The front of a robot vacuum has a clear hood over its roller, and this piece closes the hood's right end and runs back along the flank. Origin on the floor under the centre of the body's rear arc, front −y, right −x, in mm.
- Hood: ends at x −132; quarter-round section R24.2, 1.8 thick, front y −181.2, foot z 31. A hand may press on it near this end with 50 N.
- Fixings from above, into chassis bosses: (−108, −141.5), seat z 51.5, shared with the hood; (−142, −46.5), seat z 31.
- Bumper: its arm passes through, top z 30, end y −88, and slides back 4. Its face is at y −186 and its flank at x −162.5; the housing must never touch a wall first.
- Body wall: R151.5, seam near y −24.
- A distance sensor behind the flank looks out at y −117, z 41, through 14 x 6.
- 100,000 a year.

The hand on the hood sets the structure: the hood's end needs something under it. I let the housing reach 31 mm under the hood as a lap, 1.9 mm thick at its root and 1.3 at its edge, and one screw clamps hood, lap and chassis together.

It is injection moulded in PC-ABS with walls of about 2 mm. The mould parts at the joint with the hood and opens sideways. The sensor's eye lies in that direction and needs no slide; only the two screw holes need pins from above.

To leave the mould, the lap's inside runs straight on into the cheek. Left plain, the wall would be 4.2 mm thick over the rounded front and the flat top back to y −136. It would sink in plain view and take over three times as long to cool as the rest. Grooves 0.8 mm deep would be enough for the eye, but would still leave 3.4 mm. So they go 2 mm deep, which leaves 2.2 mm under them and ribs of 0.6 to 1.5 mm between them. They run on over the flat top and stop at y −137.4, because behind y −136 the wall is only 2.2 mm thick to begin with.

The front stands at y −181.5. With the bumper pushed in by 4 mm, its face is still about 0.4 mm ahead. Above the bumper at least 0.2 mm stays free.

At the rear the cheek flares into the body's wall, along a seam that leans 3 degrees. The grooves, nineteen over the rounded front and nine on the flat top, also mark the housing off from the smooth hood.

CAD program (CadQuery, mm):

```python
"""Right end housing."""

from math import radians, tan
import cadquery as cq

DRAFT = 1
RIB_DRAFT = 0.6
ROOT_R = 1
SHUT_OFF = 3
CLEAR_D = 3.3
BODY_R = 151.5
WALL_FOOT = 16
DECK = 77
HEIGHT = 97
FRONT = -186
BUMPER_END = -88
BUMPER_TOP = 30
BUMPER_TRAVEL = 4
HOOD_HALF = 132
HOOD_FOOT = 31
HOOD_T = 1.8
HOOD_FRONT = FRONT + BUMPER_TRAVEL + 0.8  # the bumper reaches its stop before a wall meets the hood or the end housings
HOOD_R = 24.2
HOOD_TOP = HOOD_FOOT + HOOD_R
CHEEK_X, CHEEK_INNER, CHEEK_EDGE, CHEEK_REAR, CHEEK_FOOT, FLARE_REAR, LAP_X, RIB_COUNT = 161, 147.5, 4.5, -40, 7.5, -24, 101, 19
FLARE_Z = 37
LAP_R, LAP_T = HOOD_R - HOOD_T - 0.2, 1.9
HOOD_SCREW, CHEEK_SCREW, CHEEK_EAR_Z = (108, -141.5), (142, -46.5), 31
WALL_SENSOR_AT, WALL_EYE = (-146.5, -117, 36), (14, 6)  # looks out of the right flank


def lean(height, draft=DRAFT):
    return height * tan(radians(draft))


def outline(*points):
    """A polygon; a third number rounds that corner."""
    sketch = cq.Sketch().polygon([p[:2] for p in (*points, points[0])])
    for x, y, r in [p for p in points if len(p) > 2]:
        sketch = sketch.vertices(cq.selectors.NearestToPointSelector((x, y, 0))).fillet(r).reset()
    return sketch


def rect(x0, x1, y0, y1):
    return outline((x0, y0), (x1, y0), (x1, y1), (x0, y1))


def drafted(sketch, start, end, draft=DRAFT):
    """Extrudes the sketch from one level to another; it narrows by the draft on the way."""
    return cq.Workplane("YZ", origin=(start, 0, 0)).placeSketch(sketch).extrude(end - start, taper=draft)


def flare_edge(rear, z):
    """The seam between cheek and shell leans, so that the mould's halves shut on it"""
    return rear + lean(FLARE_Z - z, SHUT_OFF), z


def flare(x, rear, inset):
    foot, top = WALL_FOOT + inset, HOOD_TOP - 0.1 - inset
    section = outline((-68, foot), flare_edge(rear - inset, foot), (*flare_edge(rear - inset, top), 22 - inset), (-68, top))
    return section.moved(cq.Location((0, 0, x)))


def quarter(r, rear, foot):
    """A quarter round with a flat top, standing on the hood's foot line."""
    front, top = HOOD_FRONT + HOOD_R - r, HOOD_FOOT + r
    return outline((front, foot), (rear, foot), (rear, top), (front, top, r))


def cheek_plan(inset, narrowed=0):
    """The cheek's outline; narrowed is what the draft has taken off it."""
    s = inset + narrowed
    front, rear, foot, top = HOOD_FRONT - 0.3 + s, CHEEK_REAR - s, CHEEK_FOOT + s, HOOD_TOP + 0.3 - s
    return outline((front, foot, 8 - inset / 2 - narrowed), (rear, foot, 22.5 - s), (rear, top, 22.5 - s), (front, top, HOOD_R + 0.3 - s))


def bumper_way():
    """The room for the bumper's arm, behind the lip of the housing's front wall."""
    start, front, end, top = LAP_X - 1, HOOD_FRONT + 1.2, BUMPER_END + BUMPER_TRAVEL, BUMPER_TOP + 1.2
    tapered = rect(front - lean(HOOD_HALF - start, SHUT_OFF), end + lean(CHEEK_X - start, SHUT_OFF), -5, DECK)
    return (
        drafted(rect(-200, 0, -10, top), start, CHEEK_X + 1, RIB_DRAFT)
        .intersect(drafted(tapered, start, CHEEK_X + 1, SHUT_OFF))
        .edges(">(0,1,1)")
        .fillet(ROOT_R)
    )


def cheek_opening():
    """Behind the lap the housing is open toward the body."""
    return drafted(rect(HOOD_SCREW[1] + 5.4, 20, -20, HEIGHT), HOOD_HALF - 1, CHEEK_INNER, SHUT_OFF)


def make_end_housing_left():
    edge, wall, inner = CHEEK_X - CHEEK_EDGE, 2.2, CHEEK_INNER
    centre, back = (HOOD_FRONT + HOOD_R, HOOD_FOOT), HOOD_SCREW[1] + 5.5
    body = drafted(cheek_plan(0), HOOD_HALF, edge, RIB_DRAFT)
    body = body.union(drafted(cheek_plan(0, lean(edge - HOOD_HALF, RIB_DRAFT)), edge, CHEEK_X, 45))

    # flare into the body's wall
    body = body.union(
        cq.Workplane("YZ")
        .placeSketch(
            flare(inner - 0.05, FLARE_REAR, 0),
            flare(BODY_R - 0.2, FLARE_REAR, 0.05),
            flare(edge - 0.5, CHEEK_REAR - 2, 0.3),
        )
        .loft(ruled=True)
    )
    body = body.cut(
        cq.Workplane("YZ")
        .placeSketch(flare(inner - 0.1, FLARE_REAR, 2.6), flare(edge - 2.5, CHEEK_REAR, 2.8))
        .loft(ruled=True)
    )
    room = drafted(cheek_plan(wall), HOOD_HALF, edge - 1, RIB_DRAFT)
    room = room.union(drafted(cheek_plan(wall, lean(edge - 1 - HOOD_HALF, RIB_DRAFT)), edge - 1, CHEEK_X - 2.7, 45))
    room = (
        room.edges()
        .filter(lambda e: e.Center().x > edge - 1.01 and e.BoundingBox().xlen < 0.01)
        .fillet(ROOT_R)
    )
    body = body.cut(room)
    body = body.cut(drafted(cheek_plan(CHEEK_EDGE + 1.8), CHEEK_X, CHEEK_X - 0.6, 30))

    # lap under the hood
    body = body.union(drafted(quarter(LAP_R, back, HOOD_FOOT - 3), HOOD_HALF, LAP_X, RIB_DRAFT))
    ahead = (
        cq.Workplane("XY")
        .polyline([(HOOD_HALF, -200), (CHEEK_X, -200), (CHEEK_X, back + 0.8), (HOOD_HALF, back + 0.2)])
        .close()
        .extrude(DECK)
    )
    body = body.union(
        drafted(quarter(LAP_R + 0.6, back + 2, HOOD_FOOT - 3), HOOD_HALF, edge + 1.3, RIB_DRAFT).intersect(ahead)
    )
    r = LAP_R - LAP_T + lean(HOOD_HALF - LAP_X, RIB_DRAFT)
    body = body.cut(
        drafted(quarter(r, back + 3, HOOD_FOOT - 6), LAP_X, CHEEK_X - 2.7, RIB_DRAFT)
        .faces(">X")
        .edges()
        .fillet(ROOT_R)
    )
    body = body.cut(cheek_opening())

    # way for the bumper, and the shadow gap over it
    body = body.cut(bumper_way())
    body = body.cut(drafted(rect(-200, HOOD_FRONT + 5, 0, BUMPER_TOP + 0.55), CHEEK_X, HOOD_HALF - 1, RIB_DRAFT))
    gap = rect(-200, BUMPER_END + 1, 20, BUMPER_TOP + 3.4).vertices().fillet(1.5).reset()
    body = body.cut(drafted(gap, CHEEK_X, CHEEK_X - 1.1))

    # grooves, which thin the wall outside the lap's straight inside; on the flat top they stop short of the thin wall behind
    groove = drafted(
        outline((HOOD_R - 2, -0.55), (HOOD_R + 1.2, -0.85), (HOOD_R + 1.2, 0.85), (HOOD_R - 2, 0.55)),
        edge + 3, HOOD_HALF + 1.5, RIB_DRAFT,
    ).val()
    places = [cq.Location((0, *centre), (1, 0, 0), 176 - k * 86 / (RIB_COUNT - 1)) for k in range(RIB_COUNT)]
    places += [cq.Location((0, centre[0] + 2.1 * k, centre[1]), (1, 0, 0), 90) for k in range(1, 10)]
    body = body.cut(cq.Compound.makeCompound([groove.moved(place) for place in places]))

    # ear and screw holes
    x, y = CHEEK_SCREW
    body = body.union(
        drafted(rect(y - 4, y + 4, CHEEK_EAR_Z - 0.17, CHEEK_EAR_Z + 2.17), CHEEK_X - 2, x - 4, RIB_DRAFT)
    )
    return body.cut(
        cq.Workplane("XY", origin=(0, 0, CHEEK_EAR_Z - 1))
        .pushPoints([CHEEK_SCREW, HOOD_SCREW])
        .circle(CLEAR_D / 2)
        .extrude(DECK - CHEEK_EAR_Z + 1)
    )


_, y, z = WALL_SENSOR_AT
# the wall sensor's eye
eye = cq.Workplane("YZ", origin=(-CHEEK_X, y, z + 5)).slot2D(*WALL_EYE).extrude(4)

result = make_end_housing_left().mirror("YZ").cut(eye)
```
